A deep-sea vehicle's tether ends in an eye 40 mm wide and 26 mm in radius, which swings on a 20 mm pin between two of these parts. They stand with their inner faces 45 mm apart on the flat top of an aluminium beam, 80 mm wide, with the pin's axis 50 mm above it, and each holds a flanged bush, 23 mm outside, that reaches 10 mm into it. The tether pulls 10 kN along the vehicle, shared by the pair, and up to 2 kN sideways, which one may have to take alone. An M5 screw for an earth wire must find a place too. The pair is a year's need, and it works in sea water.

The two lugs are flat, so they are cut by laser from 12 mm 6061 plate and welded to the beam. That thickness holds the bush over its full 10 mm.

The foot is 72 mm long on a beam of 80 mm, which leaves 4 mm at each end for the weld. From there the sides run up to a head of 32 mm radius, with 20.5 mm of metal round the bush.

The root decides the strength. Half of 10 kN at 50 mm gives 250 N m, or 24 MPa. A side pull of 2 kN on one lug gives 100 N m across the plate, or 58 MPa. Together they make 82 MPa, against about 110 MPa beside a weld.

Welding pulls the lugs out of line, so the laser cuts both holes at 22 mm, and they are reamed together afterwards to the 23 mm drawn. The tapped M5 hole for the earth wire sits in a lower corner, 16 mm above the beam.

CAD program (build123d, mm):

```python
"""Tether lug. The origin lies on the pin's axis, in one face of the plate; y points up, and the beam's top is at y = -50.
FOAM_Z and TETHER_Z are the heights of the beam's top and of the pin in the vehicle."""

import math
from build123d import *

FOAM_Z = 1370
FRAME_EARTH = (-24, -34)
TETHER_Z = 1420
TETHER_LUG_R = 32
TETHER_BUSH = (23, 11.5, 30, 1.5)
HANGER_T = 12
DOWN = (Align.CENTER, Align.CENTER, Align.MAX)
Z = Vector(0, 0, 1)


def belt(*circles):
    """A sketch drawn anticlockwise round circles (x, y, radius); radius 0 is a corner, a negative one a hollow."""
    runs = []
    for (x0, y0, r0), (x1, y1, r1) in zip(circles, circles[1:] + circles[:1]):
        way = math.atan2(y1 - y0, x1 - x0) + math.asin((r0 - r1) / math.hypot(x1 - x0, y1 - y0))
        out = Vector(math.sin(way), -math.cos(way))
        runs.append((Vector(x0, y0) + out * r0, Vector(x1, y1) + out * r1))
    with BuildSketch() as sketch:
        with BuildLine():
            for (a, b), (c, _) in zip(runs, runs[1:] + runs[:1]):
                Line(a, b)
                if (c - b).length > 1e-6:
                    TangentArc(b, c, tangent=b - a)
        make_face()
    return sketch.sketch


def drill(spots, d, on=Plane.XY, depth=None):
    """Holes square to a plane: right through, or flat-bottomed and depth deep."""
    with Locations(*[on * Pos(*s) for s in spots]):
        Cylinder(d / 2, depth or 4000, align=DOWN if depth else Align.CENTER, mode=Mode.SUBTRACT)


with BuildPart() as lug:
    extrude(belt((-TETHER_LUG_R - 4, FOAM_Z - TETHER_Z, 0), (TETHER_LUG_R + 4, FOAM_Z - TETHER_Z, 0), (0, 0, TETHER_LUG_R)), amount=HANGER_T, dir=Z)
    drill([(0, 0)], TETHER_BUSH[0])
    drill([FRAME_EARTH], 5)

result = lug.part
```
